A bought quarter-turn latch needs its own cam to hold a cabinet door shut.

- Latch spindle: 8 mm square end, 2.9 mm long, with an M5 thread in its middle for a button-head screw.
- Strike: a steel plate whose near edge lies 36 mm from the spindle's axis and whose far edge lies at 72.
- The spindle's shoulder sets the cam's front face 0.5 mm behind the strike.
- Turns 90 degrees; nothing may reach further than 70 mm from the axis.
- Holds a 100 N pull on the door without bending for good.
- Slides on painted steel, indoors, for years.

The cam is a flat bar with a square hole, laser-cut from 3 mm S235. Being 0.1 mm thicker than the spindle's square is long, it is clamped by the screw and doesn't rattle. Rolled 3 mm sheet can be some 0.2 mm thin, which would leave the cam loose, so it must be measured before cutting and be at least 2.95 mm thick. The hole is 8.2 mm square, which slips on easily and still leaves the screw's 9.5 mm head a rim to press on.

It is 62 mm long from the axis, so it laps the strike by 26 mm. A pull on the door bears at the strike's near edge. The weakest section is beside the hole, where 11.8 x 3 mm remains: 100 N x 32 mm over 17.7 mm³ is 180 MPa, below the steel's 235.

Corners have a 6 mm radius, so that it slides onto the strike without digging in. Tumbling takes off the burr, and zinc plating keeps rust away where paint would rub off.

The model, in CadQuery:

```python
"""Latch cam."""

import cadquery as cq

CAM_L = 62
CAM_T = 3

cam = (
    cq.Workplane("XY")
    .moveTo((CAM_L - 10) / 2, 0)
    .rect(CAM_L + 10, 20)
    .extrude(-CAM_T)
    .edges("|Z")
    .fillet(6)
    .cut(cq.Workplane("XY").rect(8.2, 8.2).extrude(-CAM_T))
)

result = cam
```
